Close the outer end of a motor's hood. The hood is a horizontal stainless tube, 127 outside with a 2 mm wall, on the side of a food machine. Your part also stops a cabinet door that swings against it.

Datum is the tube's axis at its end. The motor's back is only 4.6 inside the tube's end. Its plug points forward and down at 45°, with the cable 37 from the axis, and the cable leaves straight out through an M16 x 1.5 gland whose thread is 8 long. The door's rubber buffer is 30 across, sits on the axis and has an M8 stud 9 long.

Cooling air enters by seven 10 mm holes under the tube and must leave at the top of this end. Fingers must stay out. The door is pushed by hand and wiped with cleaner. Forty a year.

With 4.6 mm behind it there is no sensible room for nuts, so the gland and the buffer must screw into the cap itself. That sets the thickness. In 9.53 mm plate the buffer's 9 mm stud and the gland's 8 mm thread both end inside the metal and can't touch the motor.

The cap is a 127 mm disc, the same as the tube, and 304 so that it can be welded to it. The laser cuts the outline and the air slots, then both threads are drilled and tapped in a jig. The M8 thread is in the middle. The gland's lies 37 mm out, forward and down, so the cable runs straight from its plug.

Warm air leaves through two slots above the middle, 84 and 48 mm long. Together they open about 1,280 mm², against 550 at the inlets, so the cap doesn't throttle the flow. They are 10 mm wide, which keeps out a 12 mm test finger.

The part in OpenSCAD (millimetres):

```openscad
// Hood cap, drawn lying flat. The tube ends at z = 0 and z points out of it; once fitted, y points up and x to the machine's back.

$fn = 96;

MEDIUM = 9.53;
SERVO_SIDE = 60;
PLUG_H = 14;
HOOD_D = 127;
HOOD_VENT = 10;

hood_gland_point = (SERVO_SIDE / 2 + PLUG_H / 2) * [cos(225), sin(225)];

module slot(length, width) {
    hull()
        for (side = [-1, 1])
            translate([side * (length - width) / 2, 0])
                circle(d = width);
}

module cap() {
    linear_extrude(MEDIUM)
        difference() {
            circle(d = HOOD_D, $fn = 192);
            for (vent = [[23, 84], [43, 48]])
                translate([0, vent[0]])
                    slot(vent[1], HOOD_VENT);
            translate(hood_gland_point)
                circle(d = 16);
            circle(d = 8);
        }
}

cap();
```
